A pin joins a push rod to the clevis under a robot's tipping tray. The clevis has two 12 mm cheeks with a 13 mm gap; the near one is bored 8 mm and the far one is threaded M6. Between them sits the rod's ball, 12 mm wide with an 8 mm bore. The pin can only come from the near side, through an 8.5 mm hole in an arm 81.5 mm before the clevis, and nothing may stand out of the near cheek. The rod pushes with up to 830 N, the motor's peak at mid-stroke, to which the controller also holds it near the ends, and it swings on every parcel. It must come out again for service in a dry hall. Yearly need: 200.

The 8.5 mm hole rules out a head, so the pin is a plain 8 mm shank that rides in on its own hexagon key. I turn it from ground h7 bar in C45, which gives the fit without grinding, and blacken it.

The shank is 25 mm long: 13 for the gap and 12 for the near cheek, so it ends flush. At the far end it steps down to an M6 tip. The step seats on the far cheek when the pin is tightened, so the cheeks are not drawn together. A relief, 4.6 mm across and 2 mm long, lets the thread end clear of that seat.

Across the gap the shank bends with 830 x 13/4 = 2,700 N mm, or 54 MPa. The relief carries half the force in shear, 415/16.6 = 25 MPa. It also bends, since the thread takes hold only 2 mm beyond the step: 415 x 2 = 830 N mm, or 87 MPa. That is the highest of the three, and C45 yields at 340 MPa or more. A 4 mm hexagon socket, 5 mm deep, both carries and drives the pin, and the tip is chamfered to find its thread. The swinging rod could work the pin loose and drop the tray, so the thread goes in with medium thread locker, which still yields to the key. The key can't pull: once the thread is free, a pick-up magnet at most 8 mm across draws the pin out through the arm.

The part in OpenSCAD (millimetres):

```openscad
// Clevis pin. Its shoulder seats on the far cheek.

$fn = 96;
eps = 0.01;

LEAD_IN = 0.5;

// each [across, long]; the shank is h7 bar
CLEVIS_PIN = [8, 25];
PIN_TIP = [6, 11];
PIN_RELIEF = [4.6, 2];
PIN_SOCKET = [4, 5];

module pin_body() {
    rotate_extrude()
        polygon([
            [0, -PIN_TIP[1]],
            [PIN_TIP[0] / 2 - 2 * LEAD_IN, -PIN_TIP[1]],
            [PIN_TIP[0] / 2, -PIN_TIP[1] + 2 * LEAD_IN],
            [PIN_TIP[0] / 2, -PIN_RELIEF[1]],
            [PIN_RELIEF[0] / 2, -PIN_RELIEF[1]],
            [PIN_RELIEF[0] / 2, 0],
            [CLEVIS_PIN[0] / 2 - LEAD_IN, 0],
            [CLEVIS_PIN[0] / 2, LEAD_IN],
            [CLEVIS_PIN[0] / 2, CLEVIS_PIN[1]],
            [0, CLEVIS_PIN[1]]
        ]);
}

module socket() {
    translate([0, 0, CLEVIS_PIN[1] - PIN_SOCKET[1] - 2])
        cylinder(d = PIN_SOCKET[0], h = PIN_SOCKET[1] + 2);
    translate([0, 0, CLEVIS_PIN[1] - PIN_SOCKET[1]])
        cylinder(r = (PIN_SOCKET[0] / 2 + 0.05) / cos(30), h = PIN_SOCKET[1] + eps, $fn = 6);
}

difference() {
    pin_body();
    socket();
}
```
